- Shades a navigation camera on the nose of a dock vehicle from lamps overhead, and keeps falling dirt off it.
- Datum: the camera's axis, where it leaves a flat upright steel plate.
- The camera is oval, 130 wide and 88 high, and stands 84 out from the plate. It looks straight ahead and needs a free view to both sides and down.
- The plate is 316 wide and ends 83 above the axis. The hood is welded to it.
- Two screw heads, 16 in diameter, sit 133 to either side and 57 above the axis; a key must reach them.
- It bears only its own weight and the brush of a passing carton.
- 150 a year, indoors.

Shade from above with an open view suggests a roof with short sides. One blank of 3 mm S235 is laser-cut and bent twice, and its rear edge is welded to the plate.

The roof's underside is 64 mm above the axis, 20 mm clear of the camera. It reaches 104 mm out, 20 mm past the lens, and its front corners are rounded because people and cartons pass close by.

The sides come down 54 mm and stop 10 mm above the axis. They are only 74 mm deep, so they end behind the camera's front and do not enter its side view. Besides shading, they stiffen the roof against a knock. Their lower front corners stand free 74 mm out from the plate, where square ones could cut a passing leg or carton, so they are rounded to R10 in the blank.

Outside, the hood is 214 mm wide, which leaves 18 mm to each screw head.

CAD program (CadQuery, mm):

```python
"""Camera hood. Z is up from the floor, and the camera's axis lies at x = 0, z = 463; the plate's face is y = 0, and the hood reaches toward -Y."""

import cadquery as cq

HOOD_TOP = 527

half, top, reach = 104, HOOD_TOP, 104

inside = (
    cq.Workplane("XZ", origin=(0, 0, top - 54))
    .rect(2 * half, 54, centered=(True, False))
    .extrude(reach - 30)
    .edges("|Y and >Z")
    .fillet(4)
)
sheet = (
    cq.Workplane("XZ", origin=(0, 0, top - 54))
    .rect(2 * (half + 3), 54 + 3, centered=(True, False))
    .extrude(reach - 30)
    .edges("|Y and >Z")
    .fillet(4 + 3)
    .cut(inside)
    .edges("|X and <Y and <Z")
    .fillet(10)         # the sides' lower front corners, which stand free
)

visor = (
    cq.Workplane("XY", origin=(0, 0, top))
    .polyline([(12 - half, 30 - reach), (half - 12, 30 - reach), (48, -reach), (-48, -reach)])
    .close()
    .extrude(3)
    .edges("|Z and <Y")
    .fillet(80)
)

result = sheet.union(visor)
```
